A hollow shaft drives the reducer in a robot's waist, and the arm's cables run through it. It needs a toothed pulley that leaves the middle open.

Datum: the shaft's shoulder; distances run toward the free end.
- Shaft: 39.98 mm across, 24 long, with a 3 x 3 x 10 key centred at 6.5 that stands 1.2 out.
- Pulley and shaft are joined on the bench, then lowered together through a 60 mm hole. The wall round that hole ends at 6, and screw heads beyond it reach 10.
- Belt: HTD 5M, 9 wide, 65 teeth, its middle at 18.5. It is laid on later from the free end. The pulley needs 32 teeth, like the motor's.
- Load: 3 N m at peak, both ways, at up to 6,000 rpm.
- 1,500 a year.

Because cables fill the middle of the shaft, no end screw can hold this pulley. Two M4 set screws do, 90° apart in a hub 52 mm across. One bears on the key, the other on the shaft. They are tightened on the bench, before the wall hides them.

The hub is 12 long, which carries the teeth past the wall and the screw heads. Then come a 1.5 mm flange, 54 across, and 10 mm of teeth. Everything passes the 60 mm hole with 3 to spare all round. The free end has no flange, so the belt slips on from there and the groove cutter can run out.

I turn it from 6061-T6, mill the grooves and broach the keyway. The thinnest place is above the keyway, where a groove leaves 1.3 mm. The load there is small: 3 N m at a 20 mm radius puts 150 N on the key.

The model, in CadQuery:

```python
"""J1 pulley."""

import math

import cadquery as cq


def polar(r, angle, about=(0, 0)):
    return about[0] + r * math.cos(math.radians(angle)), about[1] + r * math.sin(math.radians(angle))


# HTD 5 belting
PITCH = 5
SUNK = 0.57  # the outside diameter lies this far under the pitch line
GROOVE, DEPTH, FLARE, TIP = 3.2, 2.2, 6, 0.5  # a pulley's groove: the diameter of its bottom, its depth, the flare of its flanks and the radius of its tips
FLANGE = 1.5
FACE = 10

J1_TEETH = 32
HUB, HUB_LENGTH, BORE = 52, 12, 40
KEY, KEY_DEPTH = 3, 1.4  # DIN 6885: width, depth in the hub
SET_SCREW = 4
EDGE = 0.3

outside = J1_TEETH * PITCH / math.pi - 2 * SUNK
flange = math.ceil(outside + 3.5)
root = HUB_LENGTH + FLANGE
top = root + FACE


def groove_outline():
    """An HTD groove on the x axis: a round bottom, flared flanks and round tips, open past the rim."""
    r, half = outside / 2, GROOVE / 2
    middle = (r - DEPTH + half, 0)
    foot = polar(half, 90 + FLARE, middle)
    rise = r - TIP - foot[0] + TIP * math.sin(math.radians(FLARE)) - 0.02
    neck = polar(rise / math.cos(math.radians(FLARE)), FLARE, foot)
    centre = polar(TIP, 90 + FLARE, neck)
    bend = polar(TIP, -45, centre)
    lip = polar(TIP, 0, centre)
    return (
        cq.Workplane("XY", origin=(0, 0, root))
        .moveTo(*foot)
        .threePointArc(polar(half, 180, middle), (foot[0], -foot[1]))
        .lineTo(neck[0], -neck[1])
        .threePointArc((bend[0], -bend[1]), (lip[0], -lip[1]))
        .lineTo(lip[0] + 1, -lip[1])
        .lineTo(lip[0] + 1, lip[1])
        .lineTo(*lip)
        .threePointArc(bend, neck)
        .close()
    )


# Hub, flange and teeth stand on z = 0 in that order, with every outer corner chamfered.
hub_r, flange_r, rim_r, bore_r = HUB / 2, flange / 2, round(outside, 2) / 2, BORE / 2
wheel = (
    cq.Workplane("XZ")
    .polyline([
        (bore_r + EDGE, 0),
        (hub_r - EDGE, 0),
        (hub_r, EDGE),
        (hub_r, HUB_LENGTH),
        (flange_r - EDGE, HUB_LENGTH),
        (flange_r, HUB_LENGTH + EDGE),
        (flange_r, root - EDGE),
        (flange_r - EDGE, root),
        (rim_r, root),
        (rim_r, top - EDGE),
        (rim_r - EDGE, top),
        (bore_r + EDGE, top),
        (bore_r, top - EDGE),
        (bore_r, EDGE),
    ])
    .close()
    .revolve(360, (0, 0, 0), (0, 1, 0))
)

groove = groove_outline().extrude(FACE + 0.5).val()
grooves = cq.Workplane("XY").polarArray(0, 0, 360, J1_TEETH).eachpoint(lambda place: groove.moved(place))
wheel = wheel.cut(grooves)

# The first screw bears on the key.
screw = cq.Workplane("YZ", origin=(0, 0, HUB_LENGTH / 2)).circle(SET_SCREW / 2).extrude(HUB / 2 + 0.5)
for angle in (0, 90):
    wheel = wheel.cut(screw.rotate((0, 0, 0), (0, 0, 1), angle))

keyway = cq.Workplane("XY").box(BORE / 2 + KEY_DEPTH, KEY, top, centered=(False, True, False))
result = wheel.cut(keyway)
```
